- Part of a small friction clutch on a motor shaft. When the brake catches a star wheel, the star slips between two lining rings. This part keeps the rubbing away from the spring that presses them.
- It sits on a steel hub, 18 mm across, with one flat 8.2 mm from the centre, and must turn with the hub.
- One side: a lining ring, 26 × 18.3 mm. Other side: a wave spring, 24.5 × 18.5 mm, with up to 205 N.
- Lining friction: 0.35 at 11 mm mean radius.
- Room: 1.5 mm along the hub. A solenoid stands 14.5 mm from the axis.
- It slides along the hub as the lining wears.
- Dry, inside a closed joint.
- 60 a year.

The lining drags this washer with 0.35 × 205 N × 11 mm = 0.8 N m. A plain round washer would turn and pass the rubbing on to the spring. So the hole has a flat that matches the hub's, with 0.15 mm of play there and around the hub. It stays free to slide.

The play lets the washer turn and shift a little, until the hub's corner bears on its flat 2.96 mm from the middle, with 0.79 N m / 2.96 mm = 267 N. A steel edge 1 mm thick takes that.

The outside is 26 mm, the same as the lining, so the whole ring is backed. That leaves 1.5 mm to the solenoid. The spring presses within the lining's width, so the washer isn't bent, and 1 mm of the 1.5 mm along the hub is enough.

Stainless 304 gives the lining a face that won't rust while the clutch stands idle. The laser cuts the outline and the D-shaped hole together from sheet.

The part in CadQuery (millimetres):

```python
"""Slip washer. Its flat turns it with the hub, so that the slipping star doesn't rub the spring."""

import math

import cadquery as cq

BOND = 0.1

FLAT = 0.8
SLIP_HUB_D = 18
SLIP_FLANGE = 26
SLIP_WASHER_T = 1


def d_hole(d, z0, z1):
    """A bore with a flat, for a shaft of d."""
    r = d / 2 + BOND / 2
    x = d / 2 - FLAT + BOND / 2
    y = math.sqrt(r**2 - x**2)
    return (
        cq.Workplane("XY", origin=(0, 0, z0))
        .moveTo(x, y)
        .threePointArc((-r, 0), (x, -y))
        .close()
        .extrude(z1 - z0)
    )


result = (
    cq.Workplane("XY")
    .circle(SLIP_FLANGE / 2)
    .extrude(SLIP_WASHER_T)
    .cut(d_hole(SLIP_HUB_D + 0.2, 0, SLIP_WASHER_T))
)
```
